A small robot's tyre has no air in it, and its thin crown would sag under the wheel's 7.4 N. Something soft has to fill the space inside and hold the crown out.

The space is a ring. Its inner wall is the rim's barrel, 50 in diameter, and its outer wall is the tyre's lining, 62.2 in diameter. Two ribs on the rim, 14.4 apart, bound it at the barrel. The filler is pushed into the loose tyre by hand before the tyre goes on the rim, and must stay put without glue. Dry indoor use, 4,000 a year, and it should cost next to nothing.

Foam sheet punched with a steel-rule die gives a soft ring in one stroke, and the die is cheap. The sheet's thickness becomes the ring's width, 12 mm. Between ribs 14.4 mm apart this leaves 1.2 mm on each side, so the ring doesn't ride up on them when it is stuffed in by hand.

The ring is 62.6 mm outside and 48.5 mm inside, slightly oversize against both walls. Its 7.05 mm of foam is pressed into a gap of 6.1 mm, a squeeze of about 13 %. That holds it in place without glue and preloads the crown. How far the crown still sinks depends on the foam's grade, and is to be tested.

CAD program (build123d, mm):

```python
"""Tyre insert."""

from build123d import *

ON_BASE = (Align.CENTER, Align.CENTER, Align.MIN)
TYRE_D = 68
TREAD_DEPTH = 1.1
TYRE_WALL = 1.8
INSERT_W, INSERT_BORE, INSERT_SQUEEZE = 12, 48.5, 0.4
CROWN_R = TYRE_D / 2 - TREAD_DEPTH
LINING_R = CROWN_R - TYRE_WALL
bore = INSERT_BORE
outside = 2 * LINING_R + INSERT_SQUEEZE
length = INSERT_W

with BuildPart() as body:
    Cylinder(outside / 2, length, align=ON_BASE)
    Cylinder(bore / 2, length, align=ON_BASE, mode=Mode.SUBTRACT)

result = body.part
```
